If the position sensor of a water monitor fails, this part must halt the pan axis just past its working range of 45 degrees each way. It turns with a 70 mm spindle, driven by a 5 mm square key that stands 2 mm proud, and is clamped between a worm wheel and an 84 mm ring nut that leave 4 mm for it; a fixed 8 mm pin, 47 mm from the axis and opposite the key at mid-range, overlaps it by 3 mm. The housing's bore is 106 mm, the drive can push with 75 N m, grease surrounds everything, and 60 are needed a year.

The 4 mm gap suits a flat ring cut by laser. I use stainless 304, since a leaking water seal sits close by.

Two lugs stand on the ring and meet the pin 2 degrees past each end of the range, so normal aiming never touches them. They reach 51.2 mm from the axis, far enough to cover the pin's centre, and leave 1.8 mm to the housing. At 75 N m the pin pushes with 75 / 0.047 = 1,600 N. Each lug is about 15 mm wide where it leaves the 84 mm ring, so bending there is only about 55 MPa.

The weak spot is the key. The ring meets 1.85 mm of its height over 4 mm of plate, which bears about 280 MPa at peak torque, more than 304's yield. The nut's clamping friction must carry part of the load, and that needs a test. The bore is 70.3 mm and the keyway 5.2 mm wide, so the ring slides on by hand.

The part in FreeCAD (millimetres):

```python
"""Pan stop."""

import FreeCAD as App
import Part
from FreeCAD import Vector

SPINDLE_D = 70
NUT_D = 84
PAN_RANGE = (-45, 45)
STOP_T = 4
STOP_PIN = 8
OVERTRAVEL = 2

Z_AXIS = Vector(0, 0, 1)


def lug(way):
    """One lug, with its flank against the pin and its outer corner rounded."""
    flank = way * STOP_PIN / 2
    corner = Vector(-49.5, way * 13, 0)
    points = [Vector(-38, flank, 0), Vector(-51, flank, 0), corner, Vector(-33, way * 21, 0)]
    body = Part.Face(Part.makePolygon(points + points[:1])).extrude(Vector(0, 0, STOP_T))
    middle = corner + Vector(0, 0, STOP_T / 2)
    edges = [e for e in body.Edges if e.CenterOfMass.distanceToPoint(middle) < 0.01]
    return body.makeFillet(2, edges)


def stop_ring_of(low, high):
    """Two lugs that meet the pin, which stands on -x, just past the ends of the range."""
    stop = Part.makeCylinder(NUT_D / 2, STOP_T)
    # Turn the cylinder's seam under a lug, to keep the rim in one piece
    stop.rotate(Vector(0, 0, 0), Z_AXIS, 180 - 15 - (high + OVERTRAVEL))
    for way, turn in ((1, high + OVERTRAVEL), (-1, low - OVERTRAVEL)):
        stop = stop.fuse(lug(way).rotated(Vector(0, 0, 0), Z_AXIS, -turn))
    stop = stop.removeSplitter()
    stop = stop.cut(Part.makeCylinder(SPINDLE_D / 2 + 0.15, STOP_T))
    stop = stop.cut(Part.makeBox(SPINDLE_D / 2 + 2.3, 5.2, STOP_T, Vector(0, -5.2 / 2, 0)))
    return stop.removeSplitter()


result = stop_ring_of(*PAN_RANGE)
Part.show(result)
```
